Joins a small gear motor to a lead screw inside a tube, and holds the screw in its bearing.

- Datum: the bearing's front face; distances run toward the motor.
- Lead screw: M10 end, reaching 12 mm past the datum. The bearing's inner ring must be clamped from this side; the ring is 10 mm inside and about 16 mm outside.
- Motor shaft: 8 mm with a flat 3 mm from its axis, ending 15 mm from the datum. The motor's boss stands 33.5 mm from the datum.
- Housing round the joint: 23 mm bore up to 14 mm from the datum, with two radial M6 screw holes at 7 mm, 40 degrees apart, one of which serves as access hole. From 14 to 24 mm the joint can be reached from the side; beyond that it lies in a 25 mm bore.
- Torque 2.7 N m both ways, and 3.9 N m when the motor trips at 4 A instead of its rated 2.8 A; axial pull up to 2 kN.
- It must not unscrew in reverse. Greasy, sheltered. Twenty a year.

One turned piece does both jobs: it is a nut for the lead screw and a sleeve for the motor shaft. At 20 mm diameter it clears the housing by 1.5 mm all round, and it is 32 mm long.

The M10 thread runs 14.5 mm deep for 12 mm of screw, so the coupling can draw up tight on the bearing. A 2.5 mm chamfer reduces that end to a 15 mm face, which presses on the inner ring only. A 4 mm cross hole, 7 mm from this face, takes a pin; the screw is drilled through it once the thread is tight. In reverse the pin sees at most 3.9 / 0.010 = 390 N in each shear plane. The hole lines up with the housing's access hole.

At the other end an 8 mm bore takes the shaft. An M4 set screw, 19.5 mm from the bearing, sits in the open gap and bears on the flat through a 6 mm wall. 303 stainless cuts cleanly and needs no plating in the thread or bore. Bore and thread are made in one chucking, which keeps them in line.

CAD program (build123d, mm):

```python
"""Screw coupling. On the motor's flatted shaft at one end; at the other it is the nut that draws the lead screw against its bearing, and is pinned to it.
z = 0 is the motor's end; the face on the bearing, the brief's datum, is z = 32."""

import math
from build123d import *

PITCH = {3: 0.5, 4: 0.7, 5: 0.8, 6: 1, 8: 1.25, 10: 1.5, 12: 1.75, 16: 2}
HOUSING_SPREAD = 20
JOURNAL_D = 10
SCREW_THREAD = 12
COUPLING_D, COUPLING_L, COUPLING_SET, COUPLING_PIN = 20, 32, 12.5, 25  # the pin goes in by one of the housing's screw holes
COUPLING_TAPPED, COUPLING_DRILLED = SCREW_THREAD + 2.5, SCREW_THREAD + 5
X = Vector(1, 0, 0)
Z = Vector(0, 0, 1)
ON_FOOT = (Align.CENTER, Align.CENTER, Align.MIN)
CUT = Mode.SUBTRACT
BOTH = (-1, 1)


def sin(angle):
    return math.sin(math.radians(angle))


def cos(angle):
    return math.cos(math.radians(angle))


def polar(r, angle):
    return (r * cos(angle), r * sin(angle))


def rods(spots, along, d, length, mode=Mode.ADD):
    with Locations(*[Plane(spot, z_dir=along) for spot in spots]):
        Cylinder(d / 2, length, align=ON_FOOT, mode=mode)


def bores(spots, along, d, depth):
    rods(spots, along, d, depth, CUT)


def outline(points, plane=Plane.XY, radius=0):
    with BuildSketch(plane) as sketch:
        with BuildLine():
            Polyline(*points, close=True)
        make_face()
        if radius:
            fillet(sketch.vertices(), radius)
    return sketch.sketch


def half_section(*points):
    """A turned piece's half section, as (radius, z)."""
    return outline(points, Plane.XZ)


HOUSING_WAYS = [Vector(*polar(1, s * HOUSING_SPREAD)) for s in BOTH]

r, major, core = COUPLING_D / 2, JOURNAL_D / 2, (JOURNAL_D - PITCH[JOURNAL_D]) / 2
thread_end, drill_end = COUPLING_L - COUPLING_TAPPED, COUPLING_L - COUPLING_DRILLED
with BuildPart() as part:
    revolve(half_section((4, 0), (r - 0.5, 0), (r, 0.5), (r, COUPLING_L - 2.5), (r - 2.5, COUPLING_L), (major, COUPLING_L), (major, thread_end), (core, thread_end), (core, drill_end), (4, drill_end - 0.15)), Axis.Z)
    bores([(0, 0, COUPLING_SET)], X, 4, r)
    bores([Z * COUPLING_PIN - HOUSING_WAYS[0] * r], HOUSING_WAYS[0], 4, COUPLING_D)

result = part.part
```
